A toy rover carries a small dish on a post at its tail. The post swings from 65 degrees forward to 181 degrees back, hanging behind the body, and must hold any angle. Datum: the pivot axis, 0.4 mm above the deck; x across, z up.

- The deck has two upright cradles, from x = ±6.2 to ±8, with slots 2.52 mm wide and open at the top. Outside each, from 8 to 10.3 mm, a hood closes over the slot, which is open below there. The hood at +x has its inner top edge bevelled, 0.75 mm wide and 1.6 mm high, to press a pin inward as it goes down.
- The dish pivots at z = 31. Its lug is 6.8 mm wide and snaps over a round 2.4 mm bar; it tilts far both ways.
- Post and dish weigh about 2 g together.
- The child fits and removes the post without tools, and it must not lift out in play.
- The yearly need is 100,000.

Holding and snapping in both call for a spring, and the post itself can supply it, though in acetal and not in ABS. The piece is moulded lying flat.

The foot is a fork. Its slit opens into a round, leaving an arch 1.6 mm thick, so the whole arch bends and not just two roots. As moulded, the fork is 0.12 mm a side wider than the gap between the cradles. Its 4 mm bosses therefore press on them, with an estimated 6.5 N, and that gives the friction.

Pins of 2.4 mm lie in the slots and end under the hoods, which keep them from lifting out. One reaches 1.3 mm under its hood and the other 0.5 mm. The long one is hooked in first at a slant; then the fork closes and the short one snaps home.

In ABS this would overstrain the arch. With the long pin's boss against its cradle, the short pin must draw in 0.5 + 2 × 0.12 = 0.74 mm, or 0.37 mm a leg. That is three times the seated squeeze, which in ABS presses with 5.5 N, so it takes about 17 N. Where the arch meets the post, 5.3 mm above the pins, it bends a section of 3.8 × 1.6 mm to about 56 MPa, or 2.4% strain. ABS yields near 45 MPa and stands about 1.5% when snapped often. The post is therefore moulded in acetal, which stands about 3%. The model gives its finished sizes, and the mould is cut for a shrinkage of about 2%; one cut for ABS, at 0.5%, would leave the fork 0.19 mm narrower across its bosses and take most of the 0.24 mm squeeze. Acetal is also stiffer, so the bosses press with about 6.5 N. Acetal is slippery, but 2 × 6.5 N × 0.2 × 1.5 mm = 3.9 N mm still holds the 0.7 N mm of post and dish.

At the top a second fork, 7 mm wide inside, holds the bar for the dish. The side tab, its studs and the thin stay are decoration.

The part in FreeCAD (millimetres):

```python
"""Dish post, moulded in acetal and drawn at its finished size. A sprung fork below, whose bosses press on the deck's cradles and give the friction; a fork with a bar for the dish above."""

import FreeCAD as App
import Part
from FreeCAD import Vector
from math import cos, radians, sin, tan

SIDES = (1, -1)  # the rover's left is +x, its nose points to -y
DRAFT = 1
FORK_GAP = 0.1
FORK_T = 1.4
POST_D = 3.7
POST_PIN = 2.4
KNUCKLE_Z = 31
CRADLE_X = (6.2, 8)
HOOD_X = (8, 10.3)
FOOT_R, FOOT_Z, FOOT_T, FOOT_HALF, FOOT_GAP, FOOT_SQUEEZE = 4.1, 2.6, 1.6, 1.9, 2, 0.12  # the fork is drawn as moulded, wider than the cradles
FOOT_PINS = {1: 0.5, -1: 1.3}  # under the hoods: the long pin is hooked in first, then the short one snaps
LUG_X = 3.4
TAB, TAB_STUDS = (-6.8, -1, 19.6, 25), [(-4.8, 21.1), (-4.8, 23.5)]
STAY, STAY_D = (Vector(-3.4, 0, 20), Vector(-1.8, 0, 8)), 1.5


def turned(at, way, profile):
    """A profile of (radius, place along the axis), turned about the axis through the point at."""
    pieces = []
    for (r0, t0), (r1, t1) in zip(profile, profile[1:]):
        base = at + way * t0
        if r0 == r1:
            pieces.append(Part.makeCylinder(r0, t1 - t0, base, way))
        else:
            pieces.append(Part.makeCone(r0, r1, t1 - t0, base, way))
    return pieces[0].multiFuse(pieces[1:]).removeSplitter()


def peg(at, way, start, end, d, lead):
    """A round peg, d across, with a lead-in chamfer at its end."""
    return turned(at, way, [(d / 2, start), (d / 2, end - lead), (d / 2 - lead, end)])


def both(half):
    """A symmetric outline from its +x half."""
    return [*half, *((-u, v) for u, v in half[::-1])]


def arch(axis, at, foot, centre, r):
    """A wire square to the x or y axis: a strip from its foot up to a half round about the centre."""
    def point(u, v):
        return Vector(at, u, v) if axis == "x" else Vector(u, at, v)

    strip = Part.makePolygon([point(-r, centre), point(-r, foot), point(r, foot), point(r, centre)])
    top = Part.Arc(point(r, centre), point(0, centre + r), point(-r, centre)).toShape()
    return Part.Wire(strip.Edges + [top])


def rounded(y, x0, x1, z0, z1, r):
    """A rectangular wire in x and z, with corners of radius r."""
    centres = [(x1 - r, z1 - r), (x0 + r, z1 - r), (x0 + r, z0 + r), (x1 - r, z0 + r)]
    corners = []
    for k, (x, z) in enumerate(centres):
        angles = [radians(90 * k + a) for a in (0, 45, 90)]
        corners.append([Vector(x + r * cos(a), y, z + r * sin(a)) for a in angles])
    edges = []
    for corner, following in zip(corners, corners[1:] + corners[:1]):
        edges.append(Part.Arc(*corner).toShape())
        edges.append(Part.LineSegment(corner[2], following[0]).toShape())
    return Part.Wire(edges)


def slab(x0, x1, z0, z1, half, r):
    """A rounded rectangle in x and z, drafted both ways from the parting at y = 0."""
    d = half * tan(radians(DRAFT))
    return [
        Part.makeLoft([rounded(0, x0, x1, z0, z1, r), rounded(end, x0 + d, x1 - d, z0 + d, z1 - d, r - d)], True, True)
        for end in (-half, half)
    ]


inner, crotch = LUG_X + FORK_GAP, KNUCKLE_Z - 4.6

inset = FOOT_HALF * tan(radians(DRAFT))
front, back = [
    Part.makeLoft([arch("y", 0, 0, FOOT_Z, FOOT_R), arch("y", end, inset, FOOT_Z, FOOT_R - inset)], True, True)
    for end in (-FOOT_HALF, FOOT_HALF)
]
post = turned(Vector(0, 0, 0), Vector(0, 0, 1), [(POST_D / 2, 4.6), (POST_D / 2, 20), (2.2, 20.2), (2.2, 23.5), (POST_D / 2, 23.7), (POST_D / 2, crotch - 0.5)])
slit = Part.Face(arch("y", -3, -1, FOOT_Z, FOOT_R - FOOT_T)).extrude(Vector(0, 6, 0))
body = front.fuse(back).fuse(post).cut(slit)  # the slit opens into a round, so that the whole arch springs

pieces = []
for s in SIDES:
    way = Vector(s, 0, 0)
    pieces.append(peg(Vector(0, 0, 0), way, FOOT_GAP / 2, CRADLE_X[0] + FOOT_SQUEEZE, 4, 0.2))
    pieces.append(peg(Vector(0, 0, 0), way, CRADLE_X[0], HOOD_X[0] + FOOT_SQUEEZE + FOOT_PINS[s], POST_PIN, 0.1))

pieces += slab(*TAB, 1.3, 1.1)
for x, z in TAB_STUDS:
    pieces.append(peg(Vector(x, 0, z), Vector(0, -1, 0), 1.2, 1.9, 1.4, 0.2))

along = STAY[1] - STAY[0]
pieces.append(Part.makeCylinder(STAY_D / 2, along.Length, STAY[0], along))
pieces.append(Part.makeSphere((STAY_D + 0.1) / 2, STAY[1]))

outline = both([(inner - 0.4, crotch - 1.6), (inner + FORK_T, crotch + 0.2), (inner + FORK_T, crotch + 0.8), (inner, crotch + 0.8), (inner - 0.8, crotch)])
points = [Vector(x, -2.2, z) for x, z in outline]
pieces.append(Part.Face(Part.makePolygon(points + points[:1])).extrude(Vector(0, 4.4, 0)))
for s in SIDES:
    pieces.append(Part.Face(arch("x", s * inner, crotch + 0.8, KNUCKLE_Z, 2.2)).extrude(Vector(s * FORK_T, 0, 0)))
pieces.append(Part.makeCylinder(POST_PIN / 2, 2 * inner, Vector(-inner, 0, KNUCKLE_Z), Vector(1, 0, 0)))

result = body.multiFuse(pieces).removeSplitter()
Part.show(result)
```
